Outer ring of a robot joint's only output bearing: 187 Nm of tilting, up to 830 N on one roller, no play allowed. Heights are from its rear face, z = 0.

- 36 rollers, 5 mm diameter and 4.8 mm long, lie crosswise in turn on a 70.5 mm circle at z = 9.
- The inner ring is 70 mm outside, from z = 2 to 21, with a plain land from z = 12.3 to 20.5 for a 70 × 78 × 5 lip seal.
- A 2 mm flange, sealed by a 76 × 1 O-ring, is clamped to the rear. Inside 75 mm it is a thin diaphragm that nods as the gear turns.
- A cover with a 90 mm bore reaches over the ring to z = 5.
- Twelve host M3 screws pass through on 84 mm, from 0°. Four M3 screws from 15° enter the rear by 4 mm.
- The next wider part ahead, a 75 mm cover, starts at z = 26.

Dust and coolant mist outside. 2,000 a year.

Line contact at 830 N and no play call for a hard, ground track. The ring is 100Cr6, forged, turned and drilled; its V track is induction hardened 1.7 mm deep and ground 0.004 mm under the rollers, so they are preloaded. A 1 mm relief in the bottom of the V gives the grinding wheel its run-out.

It is 20 mm wide. That leaves the front for a 78 mm seal seat, 5.3 mm deep, which puts the lips on the plain land. The 71 mm bore clears the inner ring by 0.5 mm. A 1.5 mm chamfer at the rear stands back from the nodding diaphragm.

Only 1.3 mm of steel lies between the relief and the host's holes. The holes are filled with copper pins during hardening for that reason.

The outside is 89.98 mm for the cover. The O-ring groove is 0.78 mm deep, and the four M3 threads are 6 mm. The ring is blackened.

CAD program (CadQuery, mm):

```python
"""Outer ring. The black ring: outer raceway of the output bearing, with the output seal in its front."""

import math
import cadquery as cq

RING_D = 90
LARGE_PCD, LARGE_HOLES = 84, 12
BOLT_HOLE = 3.5  # for the host's M3 screws
PILOT_PLAY = 0.02  # off the diameter of what goes into a pilot bore
SEAL_ROOM = 0.3
EDGE, LEAD_IN, SPOT_EDGE = 0.3, 0.5, 0.15
M3 = 3
M3_PITCH = 0.5
TAP_DEPTH, TAP_DRILL_DEPTH = 6, 8  # blind threads
COVER_SCREWS = 4
LARGE_SCREW_AT = 180 / LARGE_HOLES
BIG_SEAL_OD, BIG_SEAL_W, SEAT_FILLET = 78, 5, 0.5
BIG_SEAL_SEAT = BIG_SEAL_W + SEAL_ROOM
FLANGE_O_RING = 76
CORD = 1
GROOVE_W = 1.5
GROOVE_DEPTH = 0.78
FLANGE_GROOVE_D = FLANGE_O_RING + CORD
OUTER_W = 20
OUTER_BORE = 71
INNER_D = 70
NOD_CHAMFER = 1.5
ROLLER_D = 5
ROLLER_PRELOAD = 0.004  # the track is ground so much under the rollers; each pair of rings is gauged and gets the grade that holds this
ROLLER_PCD = (OUTER_BORE + INNER_D) / 2
VEE = (ROLLER_D - ROLLER_PRELOAD) / math.sqrt(2)  # from a roller's middle to a corner of its track
RELIEF_W, RELIEF_DEPTH = 1, 0.2  # wheel run-out in the bottom of each V
OUTER_TRACK = 9  # from the outer ring's back


def half_section(*corners):
    """Half of a round piece's section, from corners (diameter, z)."""
    return cq.Workplane("XZ").polyline([(d / 2, z) for d, z in corners]).close()


def drilled_depth(d, pitch):
    """To the point of the 140 degree drill under a blind thread."""
    return TAP_DRILL_DEPTH + (d - pitch) / 2 * math.tan(math.radians(20))


def tapped_hole(d, pitch):
    """A blind thread that goes up from z = 0, with its chamfer and the rest of its drilled core."""
    core = d - pitch
    return half_section(
        (0, 0), (d + 2 * SPOT_EDGE, 0), (d, SPOT_EDGE), (d, TAP_DEPTH), (core, TAP_DEPTH), (core, TAP_DRILL_DEPTH), (0, drilled_depth(d, pitch))
    ).revolve(360, (0, 0, 0), (0, 1, 0))


def track(land_d, z):
    """Corners of the outer ring's V raceway and its relief, with z rising."""
    mouth = VEE - (land_d - ROLLER_PCD) / 2
    neck, bottom = ROLLER_PCD + 2 * VEE - RELIEF_W, ROLLER_PCD + 2 * (VEE + RELIEF_DEPTH)
    return [(land_d, z - mouth), (neck, z - RELIEF_W / 2), (bottom, z - RELIEF_W / 2), (bottom, z + RELIEF_W / 2), (neck, z + RELIEF_W / 2), (land_d, z + mouth)]


seal_floor = OUTER_W - BIG_SEAL_SEAT
rim_d = RING_D - PILOT_PLAY

# turned ring, with its chamfers in the section
ring = half_section(
    (OUTER_BORE + 2 * NOD_CHAMFER, 0), (OUTER_BORE, NOD_CHAMFER),
    *track(OUTER_BORE, OUTER_TRACK),
    (OUTER_BORE, seal_floor - EDGE), (OUTER_BORE + 2 * EDGE, seal_floor),
    (BIG_SEAL_OD, seal_floor),
    (BIG_SEAL_OD, OUTER_W - EDGE), (BIG_SEAL_OD + 2 * EDGE, OUTER_W),
    (rim_d - 2 * LEAD_IN, OUTER_W), (rim_d, OUTER_W - LEAD_IN),
    (rim_d, LEAD_IN), (rim_d - 2 * LEAD_IN, 0),
).revolve(360, (0, 0, 0), (0, 1, 0))

# root of the seal's seat
ring = (
    ring.edges("%CIRCLE")
    .filter(lambda e: abs(e.Center().z - seal_floor) < 0.01 and abs(e.radius() - BIG_SEAL_OD / 2) < 0.01)
    .fillet(SEAT_FILLET)
)

# O-ring groove in the back
ring = ring.cut(
    cq.Workplane("XY")
    .circle((FLANGE_GROOVE_D + GROOVE_W) / 2)
    .circle((FLANGE_GROOVE_D - GROOVE_W) / 2)
    .extrude(GROOVE_DEPTH)
)

# bolt holes, from the front
ring = (
    ring.copyWorkplane(cq.Workplane("XY", origin=(0, 0, OUTER_W)))
    .polarArray(LARGE_PCD / 2, 0, 360, LARGE_HOLES)
    .cskHole(BOLT_HOLE, BOLT_HOLE + 2 * SPOT_EDGE, 90)
)

# cover screws, from the back
thread = tapped_hole(M3, M3_PITCH).val()
ring = ring.cut(
    cq.Workplane("XY")
    .polarArray(LARGE_PCD / 2, LARGE_SCREW_AT, 360, COVER_SCREWS)
    .eachpoint(lambda place: thread.moved(place))
)

result = ring
```
